Dust must not pass round the filter in a robot vacuum's bin. Please design the seal between the filter and the bin's rear wall.

The filter's face is 62 mm wide and 56.5 mm high, and stands on the bin's floor. The wall behind it is parallel, 2.9 mm away. The outlet in that wall is 51 mm wide, centred on the filter, and runs from 37.2 to 53.2 mm above the floor. Air should reach it from as much of the filter as possible.

Ribs at the front and sides hold the filter in a slot 62.4 mm wide, and a tongue on the bin's closed cover keeps its top from leaning away from the wall. Owners pull it up and out to clean it, and the seal should travel with it. Suction is 2 kPa and draws the filter toward the wall. One per robot, 100,000 robots a year.

What matters here is light, even pressure, since thin plastic ribs and the cover's tongue have to bear it. Soft foam does that. At 4 mm free thickness it is squeezed to 2.9 mm, or 27 %, which follows small errors in wall and filter. Suction adds up to 0.002 x 62 x 56.5 = 7 N in the sealing direction.

The seal is a frame, 61 x 56.5 mm outside and 5 mm wide all round. It is 0.5 mm narrower than the filter at each side, so it doesn't rub on the slot as the filter slides. The opening of 51 x 46.5 mm is as wide as the outlet and lets air gather behind the filter.

The outlet lies high, so the frame's top limb covers 1.7 mm of it. That leaves 3.3 mm of foam sealing on the wall above, which is the narrowest place. The frame is cut from adhesive-backed sheet with a steel-rule die and stuck to the filter.

CAD program (CadQuery, mm):

```python
"""Filter gasket, about the middle of its frame, which lies 28.25 mm above the bin's floor; z runs from the filter toward the wall."""

import cadquery as cq

FILTER_W = 62.0
FILTER_H = 56.5
FILTER_GASKET_T = 4.0
FILTER_GASKET_OUTSIDE, FILTER_GASKET_INSIDE = (FILTER_W - 1, FILTER_H, 2.0), (FILTER_W - 11, FILTER_H - 10, 2.0)


def pad(w, h, r):
    return cq.Workplane("XY").rect(w, h).extrude(FILTER_GASKET_T).edges("|Z").fillet(r)


result = pad(*FILTER_GASKET_OUTSIDE).cut(pad(*FILTER_GASKET_INSIDE))
```
